Needed: 1,200 a year of the arm that carries one motor of a racing quadcopter, for left and right corners alike.

Datum for the front left corner: craft centre, x forward, y left. The motor shaft stands at (108.5, 108.5). The motor is 33.2 mm across and is held by four M3 screws on a 19 mm circle. A screw in the foot of its shaft takes a 2 mm key from below. The arm is clamped between two flat plates by M3 screws at (29, 4.6), (45, 4.6) and (34, 18); the first two locate it. The upper plate's edge crosses it near y = 33.

A mirrored arm lies across the line y = 0, and the two should support each other in a crash. Keep x above 20 at the root, where other screw heads sit. The propeller lifts 25 N. The arm hits gates and ground before the motor should. Carbon laminate isn't available.

Stiffness for little weight points to a thick, light section, so I rout the arm from 6 mm phenolic laminate. The shank is 20 mm wide. At the screw at (34, 18), 117 mm from the shaft, 16.6 mm of width remains: 25 x 117 / 100 mm³ = 29 MPa at most, against about 100 MPa for the laminate.

The pad widens to 39 mm and ends in a rounded point 24 mm beyond the shaft, 7 mm ahead of the motor's rim, so it takes the first knock. An 8 mm hole lets the key reach the shaft screw.

The root has a straight face 0.05 mm off the centre line and a toe out to x = 50, so neighbouring arms bear on each other. The two locating holes are 3.1 mm; the other screw holes are 3.4 mm. Nothing is countersunk, so the arm can be turned over for the opposite hand.

The part in build123d (millimetres):

```python
"""Arm, front left. The origin is on the motor shaft, at the arm's underside; x points outward along the arm."""

from math import cos, radians, sin, tan
from build123d import *

MOTOR_AT = 108.5
ARM_ANGLE = 51.2  # to the long axis
ARM_W = 20
ARM_T = 6
PAD_W, PAD_NECK, PAD_SIDE, PAD_TIP = 39, 22, 10, 25  # the motor pad, measured from the shaft
ROOT_X, ROOT_GAP = 24.5, 0.05  # the roots lie 0.1 apart on the centre line
ROOT_TOE, ROOT_TOE_W, ROOT_INSTEP = 50, 8.5, 12  # with their toes they bear on each other whichever way an arm is knocked
ROOT_BOLTS, ROOT_HOLE = [(29, 4.6), (45, 4.6)], 3.1  # two M3 in close holes set each arm; the screw at (34, 18) is its third
MOTOR_PCD, SHAFT_RELIEF = 19, 8  # motor foot: four M3 on a 19 mm circle
M3_CLEAR = 3.4
CAGE_IN, SIDE_T = 14.5, 7
SIDE_MID = CAGE_IN + SIDE_T / 2
FOOT_X = [34, -34, -72]
CORNERS = {"front right": (1, -1), "rear right": (-1, -1), "rear left": (-1, 1), "front left": (1, 1)}
ARM_AXIS = Plane((MOTOR_AT, MOTOR_AT, 0), x_dir=(cos(radians(ARM_ANGLE)), sin(radians(ARM_ANGLE)), 0), z_dir=(0, 0, 1))


def four(x, y):
    return [(sx * x, sy * y) for sx, sy in CORNERS.values()]


def on_arm(x, y):
    """A place on the frame, measured along and across the front left arm from its shaft."""
    p = ARM_AXIS.to_local_coords(Vector(x, y, 0))
    return p.X, p.Y


def round_corners(face, corners):
    for x, y, radius in corners:
        if radius:
            face = face.fillet_2d(radius, [face.vertices().sort_by_distance((x, y, 0))[0]])
    return face


def rounded(corners):
    """A face through corners (x, y, radius)."""
    face = Face(Wire.make_polygon([(x, y, 0) for x, y, _ in corners]))
    return round_corners(face if face.normal_at().Z > 0 else Face(Wire.make_polygon([(x, y, 0) for x, y, _ in corners[::-1]])), corners)


ARM_ROOT_HOLES, ARM_FOOT_HOLE = [on_arm(*bolt) for bolt in ROOT_BOLTS], on_arm(FOOT_X[0], SIDE_MID)
MOTOR_HOLES = four(MOTOR_PCD / 2 * sin(radians(45)), MOTOR_PCD / 2 * sin(radians(45)))

slope, half = tan(radians(ARM_ANGLE)), ARM_W / 2
shift = half / sin(radians(ARM_ANGLE))
instep = (MOTOR_AT + shift - (MOTOR_AT - ROOT_INSTEP) / slope, ROOT_INSTEP)
inner = (ROOT_X, MOTOR_AT - (MOTOR_AT - shift - ROOT_X) * slope)
flank = [(-PAD_NECK, half, 6), (-PAD_SIDE, PAD_W / 2, 2), (PAD_SIDE, PAD_W / 2, 2)]
root = [(*on_arm(x, y), r) for x, y, r in ((*instep, 3), (ROOT_TOE, ROOT_TOE_W, 2), (ROOT_TOE, ROOT_GAP, 1), (ROOT_X, ROOT_GAP, 1), (*inner, 5))]
with BuildPart() as arm:
    with BuildSketch():
        add(rounded(flank + [(PAD_TIP, 0, 4)] + [(x, -y, r) for x, y, r in flank[::-1]] + root))
    extrude(amount=ARM_T)
    with Locations(*ARM_ROOT_HOLES):
        Hole(ROOT_HOLE / 2)
    with Locations(ARM_FOOT_HOLE, *MOTOR_HOLES):
        Hole(M3_CLEAR / 2)
    Hole(SHAFT_RELIEF / 2)

result = arm.part
```
